Two 6205 ball bearings sit in the ends of a belt idler, on one fixed 25 mm pin. An M12 screw clamps their inner rings along the pin with about 25 kN. Something between the rings has to take that force, or the balls will.

- The idler's inner shoulders, which the outer rings rest on, are 36 mm apart.
- Inner ring faces: 25 to 33.6 mm across. The outer ring starts at 34.2 mm.
- The idler's bore between the bearings is 44 mm and turns.
- It must slide onto the pin by hand.
- Yearly need: 160.

The length decides whether the bearings live. It has to match the 36 mm between the idler's shoulders. Shorter, and the clamping screw would press the balls sideways against their races. So the sleeve is turned and bored first, then faced to length.

Its outside is 31.5 mm, which keeps it on the inner rings' faces and away from everything that turns. The bore is 25.2 mm, loose enough to slide over the pin. That leaves a 3.15 mm wall, or 281 mm² of section. At 25 kN the stress is 89 MPa, so free-cutting steel is strong enough and quick to turn.

Small chamfers of 0.3 mm keep burrs off the ring faces. Zinc plating guards it against rust.

CAD program (CadQuery, mm):

```python
"""Idler spacer."""

import cadquery as cq

IDLER_W = 66
BEARING = (25, 52, 15)
SHOULDER_D = 31.5

length = IDLER_W - 2 * BEARING[2]

spacer = (
    cq.Workplane("XY")
    .circle(SHOULDER_D / 2)
    .circle((BEARING[0] + 0.2) / 2)
    .extrude(length)
    .faces("<Z or >Z")
    .edges()
    .chamfer(0.3)
)

result = spacer
```
